Above a robot's elbow, a thick supply hose slides along a rail, and this part carries the rail. It stands on four round posts, 28 mm across, with M10 threads in their tops. From the centre of their pattern, they are at ±94 mm lengthwise and ±60 mm across.

The rail is a 60 mm square box on the lengthwise centre line, from −324 to +286. Its M8 threads face down, at −144, −14 and +116. Two cable clips, one M6 screw each, go beside it at (−134, 67) and (126, 71). The hose pulls with up to 118 N, 160 mm above this part, in changing directions. It rides on the moving arm, in a hall that is washed. Volume is 1,500 a year.

Posts, rail and clips all meet one flat level, so a plain plate is enough. I laser-cut it from 7.94 mm 6061 aluminium, tap it and anodise it, which keeps weight off the elbow and stands washing without paint.

The hose's pull makes 118 N × 0.16 m = 19 N m. Across the plate's 210 mm width that is about 9 MPa, and each pair of posts takes 160 N, so the thickness mainly serves the threads: the clips' M6 screws get nearly 8 mm of aluminium.

The plate is 615 mm long and supports the rail over its whole length. Four 11 mm holes take the posts' screws. Three 9 mm holes let the rail be screwed on from below, before the plate goes on its posts. On the clips' side the edge lies 90 mm from the centre line, and on the other side 120 mm. The corners have a 15 mm radius.

CAD program (CadQuery, mm):

```python
"""Hose plate. The centre of the posts' pattern lies at x = 24, y = -15, and the posts meet the face at z = 0."""

import cadquery as cq

CLEAR = {3: 3.4, 4: 4.5, 5: 5.5, 6: 6.6, 8: 9, 10: 11, 12: 13.5, 16: 17.5, 20: 22, 24: 26}
POSTS = [(x, y) for x in (-70, 118) for y in (-75, 45)]
HOSE_PLATE, HOSE_PLATE_T = (-300, 315, -135, 75), 7.94
RAIL_Y = -15
RAIL_SCREWS = (-120, 10, 140)
PLATE_CLIPS = (-110, 150)
CLIPS = {"plate 1": (PLATE_CLIPS[0], 52), "plate 2": (PLATE_CLIPS[1], 56)}

u0, u1, v0, v1 = HOSE_PLATE

plate = (
    cq.Workplane("XY")
    .box(u1 - u0, v1 - v0, HOSE_PLATE_T, centered=False)
    .translate((u0, v0, 0))
    .edges("|Z")
    .fillet(15)
    .faces(">Z")
    .workplane(origin=(0, 0, 0))
    .pushPoints(POSTS)
    .hole(CLEAR[10])
    .pushPoints([(x, RAIL_Y) for x in RAIL_SCREWS])
    .hole(CLEAR[8])
    .pushPoints(list(CLIPS.values()))
    .hole(6)  # M6
)

result = plate
```
